- Job: form the two round ends of a servo motor's stator stack, which centre the end shields on the bore.
- Datum: motor axis.
- Shields: bores of 136.02 mm, 3.5 mm deep; each round end must stay shorter than that.
- Sheets between the two ends: 0.5 mm thick, 150 mm across, with a 90 mm bore and 12 slots at 30°. Slot mouths are 4 mm wide, teeth 14 mm, and the flat slot floors lie 64 mm from the axis. Bore and slots must line up through the whole stack.
- Rotor: 88.6 mm across, so the centring must be true to the bore.
- Field: alternates at up to 400 Hz.
- Need: six sheets at each end, 120,000 a year.

The bore and slots repeat those of the neighbouring sheets, so one progressive die can make both kinds, with a round blanking punch switched in for this one. That also settles the material: electrical steel M400-50A, 0.5 mm thick, which keeps eddy losses down at 400 Hz. Six sheets make a 3 mm register and leave 0.5 mm free at the bottom of the shield's bore.

The finished outside is 136 mm, 0.02 mm under the bore. A blanked edge can't hold that, so the sheets are blanked slightly larger and ground in the finished stack, on a mandrel in its bore. This makes the register true to the rotor's gap.

Outside the slots only 3.4 mm of steel remains. That ring centres the shield but carries little flux, which is acceptable on so short a length.

The part in CadQuery (millimetres):

```python
"""End lamination."""

from math import cos, radians, sin, tan
import cadquery as cq

REGISTER_D = 136
SHEET = 0.5
TEETH = 12
TOOTH_ANGLE = 360 / TEETH
STATOR_BORE, TOOTH_W, TOOTH_FROM, SLOT_FLOOR, SLOT_MOUTH, SHOE_TIP, SLOT_R = 90, 14, 47.5, 64, 4, 46.6, 1


def slope(length, angle):
    return length * tan(radians(angle))


def turned(point, angle):
    """The point (x, y) turned about the origin."""
    x, y = point
    c, s = cos(radians(angle)), sin(radians(angle))
    return (x * c - y * s, x * s + y * c)


def beside_tooth(along, across):
    """A point measured on a tooth, seen from the slot beside it, whose middle is the x axis."""
    return turned((along, across), -TOOTH_ANGLE / 2)


def both_sides(half):
    return [*half, *[(x, -y) for x, y in reversed(half)]]


def floor_corner():
    """Where a tooth's flank meets the slot's floor."""
    return (SLOT_FLOOR, TOOTH_W / 2 / cos(radians(TOOTH_ANGLE / 2)) - slope(SLOT_FLOOR, TOOTH_ANGLE / 2))


def slot_corners():
    half = [(STATOR_BORE / 2 - 2, -SLOT_MOUTH / 2), (SHOE_TIP, -SLOT_MOUTH / 2), beside_tooth(TOOTH_FROM, TOOTH_W / 2), floor_corner()]
    return both_sides(half)


slot = (
    cq.Workplane("XY")
    .polyline(slot_corners())
    .close()
    .extrude(SHEET)
    .edges("|Z")
    .edges(">X")
    .fillet(SLOT_R)
)

sheet = (
    cq.Workplane("XY")
    .circle(REGISTER_D / 2)
    .circle(STATOR_BORE / 2)
    .extrude(SHEET)
)
for i in range(TEETH):
    sheet = sheet.cut(slot.rotate((0, 0, 0), (0, 0, 1), i * TOOTH_ANGLE))

result = sheet
```
